A magnet fed with 50 Hz current loses its pull a hundred times a second and would chatter. A closed loop round part of each outer pole delays the flux there, so that some pull always remains. Design this loop, for 40,000 a year.
- Pole: laminated steel, 24 mm long and 9 mm wide. A slot 1.6 mm wide and 2 mm deep crosses its face lengthwise, and leaves 5.5 mm of pole on the outer side for the loop to surround.
- Flux: about 1.04 T peak in the pole.
- Armature: strikes the pole's face 100,000 times in the starter's life. It must not touch the loop.
- Hold: the loop must not work loose or buzz.
- Room: 7 mm beyond the pole's outer face, and 2.8 mm below the slot's floor before rivet heads at the pole's ends.

The loop works by the current induced in it, so its resistance must be low. I chose copper and stamped the ring whole from sheet, since a bent wire would need a joint, which adds resistance and can crack under the blows.

The eye is 24 × 5.6 mm, to fit round the outer part of the pole. The band is 1.5 mm wide, which enters the 1.6 mm slot, and 1.5 mm thick. In the 2 mm slot this leaves the ring 0.5 mm below the face, out of the armature's reach.

Over a mean length of 65 mm, the 2.25 mm² section has 0.0172 × 0.065 / 2.25 = 0.0005 Ω. The flux induces about 4.44 × 50 × 1.04 × 0.000132 = 0.03 V, so the heat is about 0.03² / 0.0005 = 1.8 W, and the steel carries it away.

The ring is stamped 0.3 mm longer inside, so that it clears the pole's ends, and is then staked tight against the stack to keep it from buzzing. Across the pole an eye of 5.5 mm on 5.5 mm would have no play, so a slightly narrow eye or wide pole would jam. The eye is therefore 5.6 mm wide; the 0.1 mm that the band has to spare in the slot leaves room for this. The staking closes the ring on the pole's ends, and its grip there holds the ring across the pole too.

The model, in build123d:

```python
"""Shading ring. Stamped with slack, then staked tight on the stack."""

from build123d import *

STACK = 24
RING_T = 1.5
RING_SPAN, RING_PLAY = 5.5, 0.1  # pole inside the ring, and the eye's play across it


def about(middle, half):
    return middle - half, middle + half


def both(half):
    return about(0, half)


def rectangle(xs, ys, r=0):
    return [(xs[0], ys[0], r), (xs[1], ys[0], r), (xs[1], ys[1], r), (xs[0], ys[1], r)]


def profile(corners, plane=Plane.XY):
    """A sketch through corners (x, y, radius)."""
    with BuildSketch(plane) as sketch:
        Polygon(*[c[:2] for c in corners], align=None)
        for x, y, r in corners:
            if r:
                fillet(sketch.vertices().sort_by_distance((x, y, 0))[0], r)
    return sketch.sketch


def slab(corners, z0, z1, mode=Mode.ADD):
    extrude(profile(corners, Plane.XY.offset(z0)), z1 - z0, dir=(0, 0, 1), mode=mode)


def ring_outlines(slack):
    half = (RING_SPAN + RING_PLAY) / 2
    return rectangle(both((STACK + slack) / 2 + RING_T), both(half + RING_T), 0.8), rectangle(both((STACK + slack) / 2), both(half))


slack = 0

outline, eye = ring_outlines(slack)
with BuildPart() as ring:
    slab(outline, 0, RING_T)
    slab(eye, 0, RING_T, Mode.SUBTRACT)

result = ring.part
```
